Design the bezel that frames the breaker, keys, lamps and display on the front of a household voltage stabiliser. It hangs in a hallway at up to 40 °C. Heights are from the cover's lower edge, x from its centre line, depths from its crown, in mm.

The cover, 0.8 thick, bows sideways at R750. Its opening is 112 x 152, centred at height 103. The breaker's nose, 45 wide and 17.8 high, sits at height 60 and ends 6.5 deep. It must find its way in as the cover is pushed on. A finger swings its lever sideways.

Three key switches lie at x 0 and ±27, height 100, with lamps at ±43.5. The display shows 72 x 40 at height 140.5, behind a pane of 79 x 42.5 x 2. The display's frame, 83 x 50, ends 2.3 deep. The board behind has screw holes at x ±52, heights 87 and 152; its face is 16.5 deep.

We build 3,000 a year.

One moulding can combine a bowed face, a pocket, windows and screw bosses, and 3,000 a year carries the mould. The material is flame-retardant ABS, as the breaker's mains terminals are close behind.

The face is 3 mm thick and follows the cover's bow. At 120 x 160 mm it laps the opening by 4 mm all round. Two ribs behind it locate it in the opening's height.

The breaker sits in a pocket 106 mm wide, 36 mm high and 11 mm deep, whose ends rise on a 72 mm radius so that a finger reaches the lever from either side. The nose has 0.5 mm of play in its 46 x 18.8 mm window. Behind that, a 40° funnel widens by 1.7 mm a side and guides the nose in.

The pane lies in a recess, on a ledge round the 72 x 40 mm window. Four 6 mm bosses carry the display board, and four shorter ones carry spring clamps that grip the cover from inside. Walls have 0.5° to 3° of draft.

The model, in build123d:

```python
"""Bezel."""

import math
from build123d import *

BOW_R, BOW_ANGLE = 750, 9
PANEL_CUT = (112, 152)
BEZEL_W, BEZEL_H, BEZEL_R, BEZEL_T, BEZEL_AT, BEZEL_EDGE_R = 120, 160, 4, 3, 103, 1.2
WALL, DRAFT, ROOT_R = 2.5, 1, 0.8
GROOVES, GROOVE_W, GROOVE_R = (88, 112), 1.3, 0.3
WINDOW, WINDOW_AT = (72, 40), 140.5  # the display's viewing area
RECESS, RECESS_R = (94, 44.5), 0.4
PANE, PANE_T, PANE_SEAT, PANE_R = (79, 42.5), 2, -0.8, 1
WINDOW_BACK, WINDOW_PAD, KEY_PAD = -2, (88, 46), (97, 15)
LOCATOR, LOCATOR_H, LOCATOR_PLAY = (60, 1.5), 4, 0.6  # ribs that set the bezel in the cover
KEY_AT, KEY_H, KEY_PITCH, KEY_SLANT = 100, 12, 31, 3
KEY_WEB = 1.2
KEY_EDGE_R = 0.4
KEY_SEAT = -3
LENS_X = 43.5
LENS_W = 7
POCKET_AT, POCKET_W, POCKET_H, POCKET_FLAT, POCKET_FLOOR = 60, 106, 36, 36, -8
NOSE_CUT = (46, 18.8)  # DIN 43880 cover window for one pole
NOSE_LEAD, NOSE_LEAD_ANGLE = 2, 40  # a funnel behind it finds the breaker's nose as the cover goes on
BOSS_X, BOSS_D, BOSS_PILOT, BOSS_ROOT_R = 52, 6, 2.4, 0.6
CLAMP_AT = (32, 172)
CLAMP_SEAT = -9
DISPLAY_BOSS_AT, DISPLAY_SEAT = (87, 152), -16.5
ON = (Align.CENTER, Align.CENTER, Align.MIN)


def sin(angle):
    return math.sin(math.radians(angle))


def cos(angle):
    return math.cos(math.radians(angle))


def tan(angle):
    return math.tan(math.radians(angle))


CLAMP_BOSSES = [(side * BOSS_X, y) for side in (-1, 1) for y in CLAMP_AT]
DISPLAY_BOSSES = [(side * BOSS_X, y) for side in (-1, 1) for y in DISPLAY_BOSS_AT]


def bow(proud):
    """All that lies behind a face so far in front of the cover's."""
    with BuildPart() as behind:
        with BuildSketch(Plane.XZ):
            with BuildLine():
                arc = CenterArc((0, -BOW_R), BOW_R + proud, 90 - BOW_ANGLE, 2 * BOW_ANGLE)
                Polyline(arc @ 1, ((arc @ 1).X, -40), ((arc @ 0).X, -40), arc @ 0)
            make_face()
        extrude(amount=2 * BEZEL_H, both=True)
    return behind.part


def key_outline(field, inset=0):
    """The opening of the middle key, the right key or the right lens, about the middle of the row."""
    high, gap = KEY_H / 2 - inset, (KEY_WEB / 2 + inset) * math.hypot(1, 2 * KEY_SLANT / KEY_H)
    lean = KEY_SLANT * high / (KEY_H / 2)
    (x0, lean0), (x1, lean1) = {
        "middle": ((gap - KEY_PITCH / 2, lean), (KEY_PITCH / 2 - gap, lean)),
        "side": ((KEY_PITCH / 2 + gap, lean), (LENS_X - LENS_W / 2 - KEY_WEB - inset, 0)),
        "lens": ((LENS_X - LENS_W / 2 + inset, 0), (LENS_X + LENS_W / 2 - inset, 0)),
    }[field]
    return Face(Wire.make_polygon([(x0 + lean0, -high), (x1 + lean1, -high), (x1 - lean1, high), (x0 - lean0, high)]))


def scoop(grow):
    """The breaker's pocket, or with a wall added its outside."""
    floor, run = POCKET_FLOOR - grow, (POCKET_W - POCKET_FLAT) / 2
    rise = BEZEL_T - (POCKET_W / 2) ** 2 / (2 * BOW_R) - POCKET_FLOOR
    radius = (run ** 2 + rise ** 2) / (2 * rise) + grow
    with BuildPart() as pocket:
        with BuildSketch(Plane.XZ.offset(-POCKET_AT)):
            with Locations((0, floor + radius)):
                SlotCenterToCenter(POCKET_FLAT, 2 * radius)
        extrude(amount=POCKET_H, both=True)
        with BuildSketch(Plane.XY.offset(BEZEL_T + 1)):
            with Locations((0, POCKET_AT)):
                Rectangle(PANEL_CUT[0] - 1, POCKET_H + 2 * grow)
        extrude(amount=floor - BEZEL_T - 2, taper=2 * DRAFT, mode=Mode.INTERSECT)
        walls = pocket.faces().sort_by(Axis.Y)
        fillet([edge for wall in (walls[0], walls[-1]) for edge in wall.edges().sort_by(Axis.Z)[:3]], ROOT_R + grow / 2)
    return pocket.part


bow_axis = Axis((0, 0, -BOW_R), (0, 1, 0))
locator_y = (PANEL_CUT[1] - LOCATOR[1]) / 2 - LOCATOR_PLAY
pads = [(WINDOW_BACK, WINDOW_AT, WINDOW_PAD), (KEY_SEAT, KEY_AT, KEY_PAD), *((-LOCATOR_H, BEZEL_AT + side * locator_y, LOCATOR) for side in (-1, 1))]
with BuildPart() as bezel:
    with BuildSketch(Plane((0, BEZEL_AT, -BEZEL_T))):
        RectangleRounded(BEZEL_W, BEZEL_H, BEZEL_R)
    extrude(amount=3 * BEZEL_T, taper=DRAFT / 2)
    add(bow(0), mode=Mode.SUBTRACT)
    add(scoop(BEZEL_T))
    fillet(bezel.edges(Select.NEW).filter_by_position(Axis.Z, -BEZEL_T, 1), ROOT_R)
    for z, y, size in pads:
        with BuildSketch(Plane((0, y, z))):
            RectangleRounded(*size, BOSS_ROOT_R)
        extrude(amount=BEZEL_T - z, taper=-DRAFT)
        fillet(bezel.edges(Select.NEW), BOSS_ROOT_R)
    for z, bosses in ((CLAMP_SEAT, CLAMP_BOSSES), (DISPLAY_SEAT, DISPLAY_BOSSES)):
        with BuildPart(mode=Mode.PRIVATE) as pilot:
            Cone(BOSS_PILOT / 2, BOSS_PILOT / 2 + z * tan(DRAFT / 2), -z - 1, align=ON)
            fillet(pilot.edges().sort_by(Axis.Z)[-1], BOSS_ROOT_R)
        with Locations(*[(x, y, z) for x, y in bosses]):
            Cone(BOSS_D / 2, BOSS_D / 2 - z * tan(DRAFT), -z, align=ON)
            fillet(bezel.edges(Select.NEW), BOSS_ROOT_R)
            add(pilot.part, mode=Mode.SUBTRACT)
    add(bow(BEZEL_T), mode=Mode.INTERSECT)
    fillet(bezel.faces().sort_by(SortBy.AREA)[-1].outer_wire().edges(), BEZEL_EDGE_R)
    with BuildSketch(Plane(bow_axis.position, bow_axis.direction, (cos(BOW_ANGLE), 0, sin(BOW_ANGLE)))) as vees:  # a groove each side of the key row
        with Locations(*[(y, BOW_R + BEZEL_T) for y in GROOVES]):
            RegularPolygon(GROOVE_W / 2, 4)
        fillet(vees.vertices(), GROOVE_R)
    revolve(axis=bow_axis, revolution_arc=2 * BOW_ANGLE, mode=Mode.SUBTRACT)
    add(scoop(0), mode=Mode.SUBTRACT)
    for z, size in ((PANE_SEAT + PANE_T, RECESS), (PANE_SEAT, [side + 2 * RECESS_R for side in PANE])):
        with BuildPart(mode=Mode.SUBTRACT) as recess:
            with BuildSketch(Plane((0, WINDOW_AT, z))):
                RectangleRounded(*size, PANE_R)
            extrude(amount=2 * WALL, taper=-3 * DRAFT)
            fillet(recess.edges().group_by(Axis.Z)[0], RECESS_R)
    for z, y, size in ((POCKET_FLOOR - BEZEL_T + NOSE_LEAD, POCKET_AT, NOSE_CUT), (WINDOW_BACK, WINDOW_AT, WINDOW)):
        with BuildSketch(Plane((0, y, z))):
            RectangleRounded(*size, BOSS_ROOT_R)
        extrude(amount=2 * WALL, taper=-3 * DRAFT, mode=Mode.SUBTRACT)
    with BuildSketch(Plane((0, POCKET_AT, POCKET_FLOOR - BEZEL_T + NOSE_LEAD))):
        RectangleRounded(*NOSE_CUT, BOSS_ROOT_R)
    extrude(amount=NOSE_LEAD, dir=(0, 0, -1), taper=-NOSE_LEAD_ANGLE, mode=Mode.SUBTRACT)
    with BuildSketch(Plane((0, KEY_AT, KEY_SEAT))) as row:
        add(key_outline("middle"))
        with PolarLocations(0, 2):
            add([key_outline("side"), key_outline("lens")])
        fillet(row.vertices(), KEY_EDGE_R)
    extrude(amount=BEZEL_T + 1 - KEY_SEAT, taper=DRAFT, mode=Mode.SUBTRACT)
    with BuildPart(mode=Mode.SUBTRACT):  # the webs between the keys lie below the face
        with BuildSketch(Plane((0, KEY_AT, KEY_SEAT))):
            Rectangle(2 * LENS_X, KEY_H)
        extrude(amount=BEZEL_T + 1 - KEY_SEAT, taper=DRAFT)
        add(bow(BEZEL_T / 2), mode=Mode.SUBTRACT)

result = bezel.part
```
